This elbow-shaped end piece turns the output of a robot's shoulder joint into the upper arm. Datum: the joint's axis as Z, with zero in the shoulder's middle plane. The shoulder's face lies at Z 64; the joint's body, 110 mm across, comes out of it to Z 120, with twelve M5 screw heads on it up to Z 125, and its output face is at Z 126, with a 50 mm pilot, eight M5 threads on a 68 mm circle and three 5 mm dowels on it at 0°, 90° and 180°. The arm's tube, 82 mm outside and 74 inside, runs along X at Z 107, from a seam ring that rests at X 108. Three 3.2 mm leads pass from joint to tube, and are worked on through a covered opening. The joint peaks at 333 N m. 150 a year, in view and within reach of people.

A hollow barrel that flows into a round neck is costly to mill from solid, and 150 a year don't repay a die. It is sand-cast in A356 over one core, with 1.5° draft, machined from three sides, drilled and tapped from four more directions round the spigot, and painted white.

The barrel, 123 mm across, surrounds the joint's body with a 112 mm bore and ends 1 mm from the shoulder. An 8 mm floor at Z 126 sits on the output's pilot and dowels. Its screws go in from the far side through a 78 mm opening, just wide enough for M5 heads on a 68 mm circle. A notch beside it gives the leads room past those heads.

The neck ends in a spigot 30 mm long, 74 mm outside and 62 mm inside, with four radial M4 threads. The tube is bonded and screwed there. Across those holes the section has about 18,700 mm³, so 333 N m gives 18 MPa. Wall thickness is set by casting, not strength.

CAD program (build123d, mm):

```python
"""Upper arm root."""

import functools
import math
from types import SimpleNamespace as Sizes
from build123d import *

UP = (Align.CENTER, Align.CENTER, Align.MIN)
PLAY = 0.04  # of pilots and bonded seats, taken off the shaft or added to the bore
SLIP = 0.1  # of a dowel in the piece that slides on over it: takes up the scatter of the two hole patterns
LINK_SLIP = 0.05  # the same in the links and the tool flange, where both patterns are reamed on the mill
CLEAR = {2.5: 2.9, 3: 3.4, 4: 4.5, 5: 5.5, 6: 6.6, 8: 9, 10: 11}
UPPER_ARM = 380
DRAFT = 1.5
SHOULDER = Sizes(radius=62, z0=-62, z1=64, r0=22, r1=2, mid=0, neck=135, neck_r=60, hold=58, wall=5.5)
UPPER_ROOT = Sizes(radius=61.5, z0=65, z1=150, r0=1.5, r1=11, mid=107, neck=108, neck_r=41, hold=46, wall=6)
UPPER_HEAD = Sizes(radius=49.5, z0=65, z1=148, r0=1.5, r1=10, mid=107, neck=68, neck_r=41, hold=36, wall=6)
STOCK, LAND = 1.5, 0.6  # left on the faces of castings that are machined; how far their two machined lands stand out
SPLINE_Z = 10
STACK_TOP = -2.5
REAR_WALL = 9
LINK_HOLES = 8
LINK_PINS_AT = (0, 90, 180)  # a link goes on one way only
STANDOFF = 8
ENCODER = Sizes(shaft_end=1.5, tube_end=6, track=5, gap=0.6, lip=1)
GROMMET = Sizes(d=16, free=17.4, h=6, shoulder=3)
LARGE = Sizes(name="Shoulder", gear=32, od=110, pcd=100, m=5, spline=14, pd=81.28, cup=23.8, pilot=90, cup_room=83, boss=52, boss_bore=26, boss_pcd=40,
              flex_m=8, flex_screw=30, flex_tap=17.5, flex_pin=(5, 20), flex_pin_pcd=45, ring_id=60, ring_od=90, ring_b=13, race=74.2, roller=4.9, nip=0.15, bearing_z=52, top=70, face=76,
              flange_d=78, link_pcd=68, link_m=5, link_screw=18, link_pin=(5, 12), link_pilot=50, floor=8, mount_screw=80,
              stator=85, stack=23, ends=5.5, gap_d=63, rotor_bore=51, rim=2.2, barrel=90, wall_z=-32, lead_r=36, lead_d=2, brake_d=68, brake_l=13, brake_nm=2.5,
              motor_nm=(2.4, 4.8), amps=(10.5, 21), rated=137, peak=333, speed=95, grams=(445, 178, 240, 291, 174, 191, 173, 127, 290, 45))
MEDIUM = Sizes(name="Elbow", gear=25, od=85, pcd=75, m=4, spline=10, pd=63.5, cup=21.8, pilot=67, cup_room=65, boss=40, boss_bore=20, boss_pcd=30,
               flex_m=6, flex_screw=25, flex_tap=14.5, flex_pin=(4, 16), flex_pin_pcd=34, ring_id=40, ring_od=65, ring_b=10, race=52, roller=3.8, nip=0.1, bearing_z=45, top=60, face=65,
               flange_d=56, link_pcd=46, link_m=4, link_screw=16, link_pin=(5, 12), link_pilot=32, floor=8, mount_screw=70,
               stator=60, stack=25, ends=4.5, gap_d=43, rotor_bore=33, rim=1.8, barrel=65, wall_z=-33, lead_r=25, lead_d=1.6, brake_d=58, brake_l=12, brake_nm=1.2,
               motor_nm=(1.0, 2.3), amps=(6.5, 15), rated=67, peak=157, speed=150, grams=(210, 84, 110, 170, 76, 111, 93, 67, 180, 30))
SMALL = Sizes(name="Wrist", gear=20, od=70, pcd=62, m=3, spline=7.5, pd=50.8, cup=21.3, pilot=55, cup_room=52, boss=32, boss_bore=16, boss_pcd=24,
              flex_m=4, flex_screw=20, flex_tap=11, flex_pin=(3, 14), flex_pin_pcd=24, ring_id=30, ring_od=55, ring_b=10, race=42.1, roller=3.8, nip=0.1, bearing_z=41, top=55, face=59,
              flange_d=46, link_pcd=38, link_m=4, link_screw=14, link_pin=(4, 10), link_pilot=26, floor=6, mount_screw=60,
              stator=50, stack=14, ends=4, gap_d=35, rotor_bore=26, rim=1.6, barrel=55, wall_z=-22, lead_r=20.5, lead_d=1.4, brake_d=52, brake_l=11, brake_nm=0.5,
              motor_nm=(0.42, 1.2), amps=(4.4, 12.6), rated=29, peak=82, speed=180, grams=(130, 56, 60, 69, 44, 49, 71, 49, 125, 22))
for j in (LARGE, MEDIUM, SMALL):
    j.stack_z = STACK_TOP - j.stack
    j.back = j.wall_z - REAR_WALL
    j.brake_z = j.back - j.brake_l
    j.board_z = j.brake_z - STANDOFF
    j.spline_top = SPLINE_Z + j.spline
    j.boss_z = j.spline_top + j.cup
    j.boss_t = round(0.084 * j.pd, 1)
    j.bearing_top = j.bearing_z + j.ring_b
    j.hub_z = j.bearing_z + 2.1
    j.boss_face = j.boss_z - j.boss_t
    j.flex_pin_in = j.boss_face + j.flex_pin[1] - j.hub_z
    j.flex_pin_hole, j.link_pin_hole = j.flex_pin[0] + SLIP, j.link_pin[0] + LINK_SLIP
    j.shaft_z = (j.brake_z - ENCODER.shaft_end, j.spline_top + 3)
    j.grommet_z = j.face + 2 - GROMMET.h
    j.tube_z = (j.brake_z - ENCODER.tube_end, j.grommet_z - GROMMET.shoulder)
CAP_L = Sizes(d=95, opening=78, pcd=85)
CAP_M = Sizes(d=74, opening=56, pcd=64)
CAP_WALL = 6
LEAD_NOTCH = Sizes(d=16, land=2.5)  # under a link's cap: here the harness comes up out of the tube, clear of the screws' heads
SHOULDER_MODULE = Sizes(body=SHOULDER, joint=LARGE, pitch_z=50, roll_x=116, ring=14, cap=CAP_M, gap=5)
UPPER_TUBE = Sizes(d=82, bore=74, spigot=30, spigot_bore=62, screw_at=17, m=4, screw=10)
SEAM = 2.5
TUBE_SCREWS = 4
UPPER_ROOT_END = Sizes(body=UPPER_ROOT, module=SHOULDER_MODULE, cap=CAP_L, tube=UPPER_TUBE)
UPPER_TUBE.length = UPPER_ARM - UPPER_ROOT.neck - UPPER_HEAD.neck - 2 * SEAM


def polar(radius, angle):
    return radius * math.cos(math.radians(angle)), radius * math.sin(math.radians(angle))


def circle_of(pcd, count, start=0):
    """The places of a bolt circle."""
    return [polar(pcd / 2, start + 360 * k / count) for k in range(count)]


def half_section(points):
    """The sketch of a turned piece: corners as (diameter, z), or (diameter, z, chamfer)."""
    with BuildSketch(Plane.XZ) as sketch:
        with BuildLine():
            Polyline([(d / 2, z) for d, z in chamfered(points)], close=True)
        make_face()
    return sketch.sketch


def chamfered(points):
    """A half section with each of its chamfers as two corners."""
    out = []
    for before, p, after in zip([points[-1], *points], points, [*points[1:], points[0]]):
        for q in (before, after) if len(p) > 2 else ():
            share = p[2] / math.hypot((q[0] - p[0]) / 2, q[1] - p[1])
            out.append((p[0] + (q[0] - p[0]) * share, p[1] + (q[1] - p[1]) * share))
        out += [p] * (len(p) == 2)
    return out


def ease(t, power=1):
    t = min(max(t, 0), 1)
    return (t * t * (3 - 2 * t)) ** power


def knuckle_section(k, x):
    """A knuckle's outline across X: sides drafted from the parting at mid, four round corners."""
    t, late = x / k.neck, (x - k.hold) / (k.neck - k.hold)
    half = k.radius + (k.neck_r - k.radius) * ease(t)
    right, left, faces = [], [], []
    for z, r, way in ((k.z0, k.r0, -1), (k.z1, k.r1, 1)):
        z += (k.mid + way * k.neck_r - z) * ease(late)
        r += (k.neck_r - 0.5 - r) * ease(t, 1.7)
        lean = math.radians(DRAFT)
        centre = half - (abs(z - k.mid) - r) * math.tan(lean) - r / math.cos(lean)
        faces.append([(half, k.mid), *((centre + r * math.cos(a), z - way * r * (1 - math.sin(a))) for a in (lean, math.pi / 4, math.pi / 2))])
    edges = []
    for side, points in ((1, faces[1]), (-1, faces[1][::-1]), (-1, faces[0]), (1, faces[0][::-1])):
        p = [Vector(x, side * y, z) for y, z in points]
        if points[0][1] == k.mid:
            edges += [Edge.make_line(p[0], p[1]), Edge.make_three_point_arc(*p[1:]), Edge.make_line(p[3], Vector(x, -p[3].Y, p[3].Z))]
        else:
            edges += [Edge.make_three_point_arc(*p[:3]), Edge.make_line(p[2], p[3])]
    return Wire(edges)


def knuckle(k):
    """A barrel about Z that flows into a round neck along X."""
    neck = Solid.make_loft([knuckle_section(k, k.neck * step / 8) for step in range(9)])
    half = Face(knuckle_section(k, 0)).split(Plane.XZ, keep=Keep.BOTTOM)
    return Solid.revolve(half, 180, Axis.Z).fuse(neck).solid()


def rod(d, z0, z1, places=((0, 0),), at=Plane.XY, mode=Mode.ADD):
    """Adds cylinders along the Z of at to the piece being built."""
    with Locations(at):
        with Locations(*[(x, y, min(z0, z1)) for x, y in places]):
            Cylinder(d / 2, abs(z1 - z0), align=UP, mode=mode)


def bore(d, z0, z1, places=((0, 0),), at=Plane.XY):
    rod(d, z0, z1, places, at, Mode.SUBTRACT)


def along_x(x=0, z=0):
    """A frame whose Z runs along X."""
    return Pos(x, 0, z) * Rot(0, 90, 0)


def radial(z, count, start=0):
    """Frames round the Z axis whose own Z points outward."""
    return [Rot(0, 0, start + 360 * k / count) * Pos(0, 0, z) * Rot(0, 90, 0) for k in range(count)]


def link_holes(j):
    return circle_of(j.link_pcd, LINK_HOLES, 180 / LINK_HOLES)


def link_pins(j):
    return [polar(j.link_pcd / 2, angle) for angle in LINK_PINS_AT]


def cap_holes(cap):
    return circle_of(cap.pcd, 3, 60)


@functools.cache
def cached_knuckle(**sizes):
    return knuckle(Sizes(**sizes))


def land(k, d, z, stock=0):
    """A drafted round land of diameter d at the face z of a knuckle."""
    height, slope = abs(z - k.mid), math.tan(math.radians(DRAFT))
    return Solid.make_cone(d / 2 + height * slope, d / 2 - stock * slope, height + stock, Plane((0, 0, k.mid), z_dir=(0, 0, z - k.mid)))


def casting(k, cap, cap_z, stock=0):
    """The outside of a knuckle, with a land for its cap and one toward its joint."""
    joint_z, edge = (k.z1, k.r1) if cap_z == k.z0 else (k.z0, k.r0)
    skin = cached_knuckle(**{**vars(k), "z0": k.z0 + LAND, "z1": k.z1 - LAND})
    return skin.fuse(land(k, cap.d, cap_z, stock), land(k, 2 * (k.radius - edge - 2), joint_z, stock))


def output_z(end):
    return end.module.pitch_z + end.module.joint.face


def link_end_room(end):
    """The cored hollow of a link's end; the floor that is screwed to the joint's output stands across it."""
    k, j = end.body, end.module.joint
    with BuildPart() as room:
        add(cached_knuckle(radius=j.od / 2 + 0.7 - STOCK, z0=k.z0 + k.wall, z1=k.z1 - CAP_WALL, r0=3, r1=4, mid=k.mid, neck=k.neck, neck_r=end.tube.spigot_bore / 2, hold=k.hold - 3))
        with Locations((j.link_pcd / 2 + 9, 0, output_z(end))):
            Box(2 * j.od, 2 * j.od, j.floor, align=(Align.MAX, Align.CENTER, Align.MIN), mode=Mode.SUBTRACT)
    return room.part


def spigot_section(tube):
    return [(0, 0), (tube.bore - PLAY, 0), (tube.bore - PLAY, tube.spigot, 1), (0, tube.spigot)]


def spigot_screws(tube):
    """Frames of the radial screws, on a spigot whose shoulder lies at z = 0."""
    return radial(tube.screw_at, TUBE_SCREWS, 45)


def add_spigot(tube, at):
    with Locations(at):
        add(revolve(half_section(spigot_section(tube)), Axis.Z, mode=Mode.PRIVATE))
    bore(tube.spigot_bore, 0, tube.spigot, at=at)
    for screw in spigot_screws(tube):
        bore(tube.m, tube.spigot_bore / 2 - 1, tube.d / 2, at=at * screw)


def lead_notch(cap):
    return (cap.d - LEAD_NOTCH.d) / 2 - LEAD_NOTCH.land, 0


end = UPPER_ROOT_END

k, j, z = end.body, end.module.joint, output_z(end)
with BuildPart() as link:
    add(casting(k, end.cap, k.z1))
    add(link_end_room(end), mode=Mode.SUBTRACT)
    bore(j.od + 2, k.z0 - 1, z)
    bore(j.link_pilot, z, z + j.floor)
    bore(CLEAR[j.link_m], z, z + j.floor, link_holes(j))
    bore(j.link_pin_hole, z, z + j.floor, link_pins(j))
    bore(end.cap.opening, k.z1 - CAP_WALL - 1, k.z1 + 1)
    bore(LEAD_NOTCH.d, k.z1 - CAP_WALL - 1, k.z1 + 1, [lead_notch(end.cap)])
    bore(2.5, k.z1 - CAP_WALL - 1, k.z1 + 1, cap_holes(end.cap))
    add_spigot(end.tube, along_x(k.neck, k.mid))

result = link.part
```
